When a robot's ceiling plate is taken off and laid face down, a bar under each long edge has to keep its machined seat off the bench; the seat stands 5 mm out of the plate's underside, and the plate weighs about 1.0 kg. Each bar meets two M6 threaded holes, 13 mm deep and 160 mm apart, 6 mm in from the edge of a plate 194 mm long and 17 mm from its ends, and must leave free the mounting bolts' washers, which begin 13 mm in from that edge. Rental units are handled often in dry halls, and 1,000 bars are needed a year.

All this asks for is a stop between seat and bench, so the bar stays plain stock: 6061-T6, 12 × 10 mm, sawn to 184 mm, chamfered round both ends, drilled twice and painted.

A height of 10 mm leaves the 5 mm seat another 5 mm clear, and the screw heads under the bar add to that. The width of 12 mm carries a full M6 washer and stays 1 mm short of the mounting bolts' washers. The length ends 5 mm inside the plate at both ends, so the bar's corners do not stick out where a hand or a strap passes. Left as sawn, the ends would have sharp edges, which can cut a hand that lifts the plate, so all edges round both ends are broken by 0.5 mm before the bar is painted.

The 6.6 mm holes give the screws the usual play, which is enough because nothing is located by the bar.

CAD program (build123d, mm):

```python
"""Rail. The origin is the middle of its lower face, y runs along it, and its top at z = 10 meets the plate's underside."""

from typing import NamedTuple
from build123d import *

PITCH = {3: 0.5, 4: 0.7, 5: 0.8, 6: 1, 8: 1.25, 10: 1.5, 32: 1.5}  # ISO metric threads
CLEAR = {3: 3.4, 4: 4.5, 5: 5.5, 6: 6.6, 8: 9, 10: 11}  # ISO 273 medium
EDGE_BREAK = 0.5  # on cut edges that a hand meets
RAIL = (12, 184, 10)
RAIL_PITCH = 160
UP = (Align.CENTER, Align.CENTER, Align.MIN)
DOWN = (Align.CENTER, Align.CENTER, Align.MAX)


class Holes(NamedTuple):
    """Like holes in one face. spots: their centres on that face; side: the way it looks; depth: of the thread, if tapped."""
    spots: list
    side: tuple
    d: float
    depth: float
    kind: str = "drilled"  # or tapped, reamed, countersunk
    through: bool = True
    head: tuple = (0, 0)  # counterbore or countersink: diameter, depth

    def places(self, lift=0):
        """Where screws stand, so far above the seat of their heads."""
        sunk = 0 if self.kind == "countersunk" else self.head[1]
        return [Plane(spot, z_dir=self.side).location * Pos(0, 0, lift - sunk) for spot in self.spots]


def holes(face, spots, d, depth, kind="drilled", through=True, head=(0, 0)):
    """face: a height with the way it looks (+1 or -1), or a plane."""
    if isinstance(face, Plane):
        return Holes([tuple(face.from_local_coords(s)) for s in spots], tuple(face.z_dir), d, depth, kind, through, head)
    return Holes([(*s, face[0]) for s in spots], (0, 0, face[1]), d, depth, kind, through, head)


def drill(*patterns):
    """Cuts the holes in the piece that is being built."""
    for h in patterns:
        with Locations(*[Plane(spot, z_dir=h.side).location for spot in h.spots]):
            Cylinder(h.d / 2, h.depth, align=DOWN, mode=Mode.SUBTRACT)
            if h.kind == "tapped" and not h.through:
                Cylinder((h.d - PITCH[h.d]) / 2, h.depth + 2 * PITCH[h.d], align=DOWN, mode=Mode.SUBTRACT)
            if h.kind == "countersunk":
                Cone(h.d / 2, h.head[0] / 2, (h.head[0] - h.d) / 2, align=DOWN, mode=Mode.SUBTRACT)
            elif h.head[0]:
                Cylinder(h.head[0] / 2, h.head[1], align=DOWN, mode=Mode.SUBTRACT)


RAIL_HOLES = holes((0, -1), [(0, s * RAIL_PITCH / 2) for s in (1, -1)], CLEAR[6], RAIL[2])

with BuildPart() as rail:
    Box(*RAIL, align=UP)
    chamfer([edge for face in rail.faces().filter_by(Plane.XZ) for edge in face.edges()], EDGE_BREAK)  # round both sawn ends, before painting
    drill(RAIL_HOLES)

result = rail.part
```
